A robot's foot hangs on an ankle pin of 18 mm diameter. One end of the pin has a head and sits tight in its cheek. The other end slides into the second cheek's bore and finishes flush with that cheek's outer face; the bore's mouth is chamfered to 19 mm there. We want something at this flush end that keeps the pin from creeping out towards its headed side.

The pin's end has an M6 thread on its axis. Bushes and cheeks take all the running loads, so your piece sees only a small pull along the pin. It works just above the road, in dust. 40 a year, please.

It's a plain disc, so I laser-cut it from 2 mm 7075 sheet and anodise it.

The outside is 25 mm. The bore's chamfered mouth is 19 mm, so a ring 3 mm wide still bears on the cheek all round. If the pin tries to leave towards its head, it pulls the disc against the cheek and stops.

The middle hole is 6.6 mm, the normal clearance for an M6 screw into the pin's end. A button head of 10.5 mm covers it well and stands only 3.3 mm proud. With no running load to carry, the disc needs no spigot or step, and both faces are alike, so it can't go on the wrong way round.

The part in CadQuery (millimetres):

```python
"""Ankle collar. Only keeps the pin in."""

import cadquery as cq

CLEARANCE = {3: 3.4, 4: 4.5, 5: 5.5, 6: 6.6}
ANKLE_HEAD = (25, 2)
ANKLE_BOLT = 6


def make_sleeve(inside, outside, length):
    """A bush, ring magnet, cable tie, pin or disc, standing on z = 0."""
    sleeve = cq.Workplane("XY").circle(outside / 2)
    if inside:
        sleeve = sleeve.circle(inside / 2)
    return sleeve.extrude(length)


result = make_sleeve(CLEARANCE[ANKLE_BOLT], *ANKLE_HEAD)
```
